Design the threaded ring that locks a needle onto a reusable veterinary syringe. It surrounds the male Luer cone of a stainless 316 nozzle, which is finished before the ring goes on.

All lengths run forward from the nozzle's 11.5 mm shoulder. An 8.4 mm spigot reaches 3.5 mm. From there the cone tapers from 4.47 mm to 3.96 mm at its tip, at 12 mm.

Needle hubs follow ISO 80369-7: the ring's internal thread is 8.0 mm across its roots and 7.0 mm across its crests, right-hand, two starts, pitch 2.5 mm. The cone must stand at least 2.1 mm past the ring.

Fitting a needle takes about 100 N mm, and the ring must never turn on the nozzle. Drug may splash it; it is wiped with alcohol and steamed at 134 °C. Quantity: 4,000 a year.

The cone leaves less than 1.6 mm to the thread's crests, too little room to turn it inside a solid collar, so a separate ring makes sense. I turn it in stainless 316, like the nozzle, to bear drug splashes and steam, and silver-braze it on.

The rear counterbore is 8.5 mm across and 3.5 mm deep. On the 8.4 mm spigot that leaves 0.05 mm all round for the braze. A small chamfer leads it on. Needle torque puts only about 100/(π × 8.4 × 2.9 × 4.2) = 0.3 MPa on the joint. The counterbore is also wider than the 8.0 mm thread, so the threading tool can run out into it.

At 9.6 mm long, the ring lets the cone stand 2.4 mm proud, against the 2.1 mm required. The outside is 10.5 mm, which leaves 1.25 mm of wall behind the thread grooves and 1 mm round the spigot. The front outer edge is rounded to 0.6 mm. Polishing and passivating follow the brazing.

The part in build123d (millimetres):

```python
"""Lock collar. z = 0 is the nozzle's shoulder; forward, toward the needle, is -z."""

from math import radians, tan
from build123d import *

LOCK_D, LOCK_L, LOCK_THREAD, LOCK_CORE, LOCK_PITCH, LOCK_STARTS = 10.5, 9.6, 8, 7, 2.5, 2
LOCK_GROOVE, LOCK_ANGLE = 1.5, 50
SEAT_D = 8.5
SEAT_L = 3.5
LOCK_SEAT = [(SEAT_D / 2, -SEAT_L), (SEAT_D / 2, -0.3), (SEAT_D / 2 + 0.3, 0)]
LOCK_OUT = [(LOCK_D / 2, -LOCK_L, 0.6), (LOCK_D / 2, 0)]


def outline(corners):
    with BuildLine() as rim:
        FilletPolyline([c[:2] for c in corners], radius=[c[2] if len(c) > 2 else 0 for c in corners], close=True)
    return Face(rim.wire())


def turned(profile, bore=0):
    """A profile, closed along its bore and revolved about z."""
    return Solid.revolve(Plane.XZ * outline([(bore / 2, profile[0][1]), *profile, (bore / 2, profile[-1][1])]), 360, Axis.Z)


lead, depth = LOCK_STARTS * LOCK_PITCH, (LOCK_THREAD - LOCK_CORE) / 2 + 0.1
r, a, b = LOCK_THREAD / 2, LOCK_GROOVE / 2, LOCK_GROOVE / 2 + depth * tan(radians(LOCK_ANGLE / 2))
section = Plane.XZ * outline([(r, -a), (r, a), (r - depth, b), (r - depth, -b)])
groove = Solid.sweep(section, Edge.make_helix(lead, lead, r), is_frenet=True)
with BuildPart() as collar:
    add(turned(LOCK_OUT, LOCK_CORE))
    for k in range(1, 4):
        with PolarLocations(0, LOCK_STARTS):
            add(Pos(0, 0, -k * lead) * groove, mode=Mode.SUBTRACT)
    add(turned(LOCK_SEAT), mode=Mode.SUBTRACT)

result = collar.part
```
